- Joins two telescoping suction tubes inside an acid bottle, so that the lower one can be set to the bottle's depth.
- Upper tube: FEP, 8 mm outside, 6 mm bore. Its square-cut lower end is the datum.
- Lower tube: FEP, 5.8 mm outside. It slides through the upper tube's end.
- The lower tube should move by hand at about 9 N and then stay put. The gland itself must not come off the upper tube.
- The joint often stands above the liquid, under suction, and must not draw air.
- It passes a 30 mm bottle neck.
- Strong acids and ammonia, permanently wetted; 3,000 a year.

A sliding seal in strong acid, with no rubber, points to PTFE. It is slippery and gives enough to close on a tube. The gland is a plain ring turned from rod, 11 mm across and 11 mm long.

Two bores do the two jobs. The upper one is 7.7 mm over a length of 6.6 mm and squeezes the 8 mm tube by 0.3 mm. The lower one is a lip of 5.6 mm bore, only 1.6 mm long, which squeezes the sliding tube by 0.2 mm. The longer and tighter grip is on the fixed tube, so the sliding tube moves first. The 9 N is still to be tested.

The grip on the upper tube also takes room from the sliding one. Gland and tube are about equally stiff and share the 0.3 mm, so a plain 6 mm bore closes to about 5.85 mm. That leaves the 5.8 mm tube only 0.05 mm, less than extruded tube varies, and it can jam. Widening the gland's upper bore to 7.8 mm would leave only 0.1 mm and loosen the gland's hold. The upper tube's designer is therefore asked to have its lower end reamed to 6.3 mm, 12 mm deep, before the gland is pressed on; the gland covers 9 mm of that. As the brief gives a 6 mm bore, this has to be agreed first. The reamed end closes to about 6.13 mm, so the gap is about 0.33 mm, enough for ±0.1 mm on each tube. Further up, the plain bore leaves 0.2 mm, just enough for the same variation. The reamed wall is 0.85 mm thick instead of 1 mm, which costs about a tenth of the gland's hold.

The upper tube's end stands on the lip's shoulder, in a relief of 8.3 mm bore. Both bores have a 0.4 mm lead-in.

CAD program (CadQuery, mm):

```python
"""Tube gland."""

import cadquery as cq

WALL = 2
PLAY = 0.3
FILL_TUBE = (8, 6)  # its lower end must be reamed to 6.3 mm, 12 mm deep, so that the squeeze leaves the sliding tube free
SLIDE_TUBE = (5.8, 4)
TUBE_GRIP, RING_GRIP, LEAD_IN = 0.2, 0.3, 0.4  # squeeze on the sliding tube, squeeze on the upper tube, lead-in of both bores
GLAND_D = 11
GLAND_L = 9

r, lip, ring, groove = GLAND_D / 2, (SLIDE_TUBE[0] - TUBE_GRIP) / 2, (FILL_TUBE[0] - RING_GRIP) / 2, (FILL_TUBE[0] + PLAY) / 2
piece = (
    cq.Workplane("XZ")
    .polyline([(lip + LEAD_IN, -WALL), (r, -WALL), (r, GLAND_L), (ring + LEAD_IN, GLAND_L), (ring, GLAND_L - LEAD_IN), (ring, WALL), (groove, WALL), (groove, 0),
               (lip, 0), (lip, LEAD_IN - WALL)])
    .close()
    .revolve(360, (0, 0), (0, 1))
)

result = piece
```
